- Winds up one steel string in the head of a plucked instrument.
- Datum: the head's side face, on the roller's axis; depths run into the head.
- Bore in the mahogany: 6.3 mm, 28.5 mm deep, crossed by an open slot from 8 to 24 mm.
- A brass plate 1.5 mm thick lies on the face, with a 5 mm hole.
- Outside it sits a gear wheel, from 1.6 to 8.0 mm above the face. Its bore is 5 mm with two flats 4 mm apart. An M2.5 x 6 screw and a 0.5 mm washer hold it on.
- String: up to 0.85 mm thick, 108 N, three turns. It must leave no deeper than 12 mm, or it rubs the slot's inner edge.
- Sweat and humid air reach it.
- 4,800 a year.

The roller is free-cutting steel, turned from bar in two settings, with flats and cross hole milled afterwards, then nickel-plated against sweat.

The body is 6 mm thick and 28 mm long. Past the slot, 3.5 mm of full diameter bears in the wood: 52 N / (6 x 3.5) = 2.5 N/mm². The 1.5 mm cross hole is 12 mm deep, so the string winds outward from there. Even with the hole in its worst position, bending is 714 N mm / 12.2 mm³ = 59 N/mm².

A 4.95 mm journal runs in the plate. The body's shoulder is 0.1 mm behind the plate and the wheel's seat 0.1 mm in front, so the roller turns freely but can't slide out.

Two flats, 3.9 mm apart, take the wheel's torque. The end stops 0.3 mm below the wheel's top, so the washer clamps the wheel and not the roller.

CAD program (OpenSCAD, mm):

```openscad
// Roller.

$fn = 96;

PLATE_T = 1.5;
WORM_H = 6;
END_PLAY = 0.1;
SLIDE_FIT = 0.05;
KEY_PLAY = 0.1;
WHEEL_W = 4;
WHEEL_BORE = 5;
FLATS = 4;
ROLLER_D = 6;
ROLLER_L = 28;
CROSS_HOLE_D = 1.5;
CROSS_HOLE_IN = 12;
WHEEL_SCREW_D = 2.5;
TAPPED = 9.5;
HUB_Z = PLATE_T + END_PLAY;
WHEEL_TOP = WORM_H + WHEEL_W / 2;
JOURNAL_D = WHEEL_BORE - SLIDE_FIT;
ROLLER_FLATS = FLATS - KEY_PLAY;

end = WHEEL_TOP - 0.3;
shoulder = -END_PLAY;
eps = 0.01;

roller_profile = [
    [0, -ROLLER_L],
    [ROLLER_D / 2 - 0.5, -ROLLER_L],
    [ROLLER_D / 2, 0.5 - ROLLER_L],
    [ROLLER_D / 2, shoulder],
    [JOURNAL_D / 2, shoulder],
    [JOURNAL_D / 2, end - 0.3],
    [JOURNAL_D / 2 - 0.3, end],
    [0, end]
];

// A turned piece, from its (radius, z) corners.
module turned(profile) {
    rotate_extrude()
        polygon(profile);
}

module flats() {
    for (side = [-1, 1])
        translate([0, side * (ROLLER_FLATS + JOURNAL_D) / 2, HUB_Z + WHEEL_TOP / 2])
            cube([ROLLER_D, JOURNAL_D, WHEEL_TOP], center = true);
}

module cross_hole() {
    translate([0, 0, -CROSS_HOLE_IN])
        rotate([0, 90, 0])
            cylinder(d = CROSS_HOLE_D, h = 2 * ROLLER_D, center = true);
}

module roller() {
    difference() {
        turned(roller_profile);
        flats();
        translate([0, 0, end - TAPPED])
            cylinder(d = WHEEL_SCREW_D, h = TAPPED + eps);
        cross_hole();
    }
}

roller();
```
